Gloved fingers tighten a lens clamp by this part, with up to 1 N m, and pull it outward with up to 8 N to release the lens. It must hold a brass nut 14 mm across and 8.7 mm long, which is knurled outside and has a groove 1.5 mm wide and 0.5 mm deep near its outer end; measured inward from the nut's mouth, a boss 13.5 mm across ends at 3.4 mm and the painted housing it stands on lies at 10.2 mm, while the nut can travel 2 mm further in. The colour is the lens's off-white, rain and dust are usual, and 20,000 are wanted a year.

ABS takes the lens's colour right through, so wear from gloves does not show. It is injection-moulded over the nut, and plastic that fills the groove carries the pull, and plastic in the knurl carries the 1 N m.

The grip is 19 mm across and 8.5 mm long, with twelve flutes 0.7 mm deep along the pull of the mould. They give gloved fingers a hold for the 1 N m. In the grip the wall round the nut is about 2.4 mm, or 1.7 mm under a flute, and the outer end is closed by 1.4 mm.

A narrower skirt reaches 6.4 mm inward from the nut's mouth. It covers 3 mm of the boss and shields the thread from rain and dust when the clamp is tight. With the nut fully in, it still stands 1.8 mm off the housing. Its 14.2 mm bore clears the boss by about 0.4 mm all round, and 1° of draft lets it leave the core.

The model, in FreeCAD:

```python
"""Knob. Z runs outward from the skirt's open end; the nut's mouth is at z = 6.4."""

from math import radians, tan

import FreeCAD as App
import Part
from FreeCAD import Vector

KEY_W = 1.5
INSERT_KEY_D = 13
HEAD_U = 45.8
COLLAR_L = 4.3
SPIGOT_L = 3
END_WALL = 1.5
ENGAGED, TAKE_UP, PULL = 3.1, 2, 2.7  # the knob's travel: out to its thread's mouth, in to its stop, and out from the mouth
SEAT_U = HEAD_U + ENGAGED + PULL + COLLAR_L
BUSH_END_U = SEAT_U + END_WALL
KNOB_U, KNOB_L, KNOB_D, KNOB_EDGE = 47.3, 16.5, 17, 0.4
GRIP_D, GRIP_L, FLUTES, FLUTE_R, FLUTE_DEPTH = 19, 8.5, 12, 1.2, 0.7
SKIRT_BORE = 14.2
KNOB_DRAFT = 1
INSERT_D = 14
INSERT_RIM = 0.7
THREAD_LEAD = 0.6  # the chamfers at the threads' mouths nest this far before they catch
INSERT_U, CUP_L = BUSH_END_U - ENGAGED - THREAD_LEAD, THREAD_LEAD + ENGAGED + TAKE_UP
INSERT_L = CUP_L + SPIGOT_L


def insert_blank():
    key_z = INSERT_L - INSERT_RIM - KEY_W
    body = Part.makeCylinder(INSERT_D / 2, key_z)
    key = Part.makeCylinder(INSERT_KEY_D / 2, KEY_W, Vector(0, 0, key_z))
    rim = Part.makeCylinder(INSERT_D / 2, INSERT_RIM, Vector(0, 0, key_z + KEY_W))
    return body.multiFuse([key, rim])


slope, waist, seat = tan(radians(KNOB_DRAFT)), KNOB_L - GRIP_L, INSERT_U - KNOB_U
knob = Part.makeCone(KNOB_D / 2 - waist * slope, KNOB_D / 2, waist).fuse(
    Part.makeCone(GRIP_D / 2, GRIP_D / 2 - GRIP_L * slope, GRIP_L, Vector(0, 0, waist))
)
end_edges = [e for e in knob.Edges if e.CenterOfMass.z < 0.01 or e.CenterOfMass.z > KNOB_L - 0.01]
knob = knob.makeChamfer(KNOB_EDGE, end_edges)

flute = Part.makeCone(
    FLUTE_R,
    FLUTE_R + GRIP_L * slope,
    GRIP_L,
    Vector(GRIP_D / 2 - FLUTE_DEPTH + FLUTE_R, 0, waist),
)
flutes = [
    flute.rotated(Vector(0, 0, 0), Vector(0, 0, 1), (180 + 360 * i) / FLUTES)
    for i in range(FLUTES)
]
knob = knob.cut(flutes)

# The skirt covers the boss, and the grip is moulded round the insert
skirt = Part.makeCone(SKIRT_BORE / 2 + seat * slope, SKIRT_BORE / 2, seat)
knob = knob.cut(skirt).cut(insert_blank().translated(Vector(0, 0, seat)))

result = knob
Part.show(result)
```
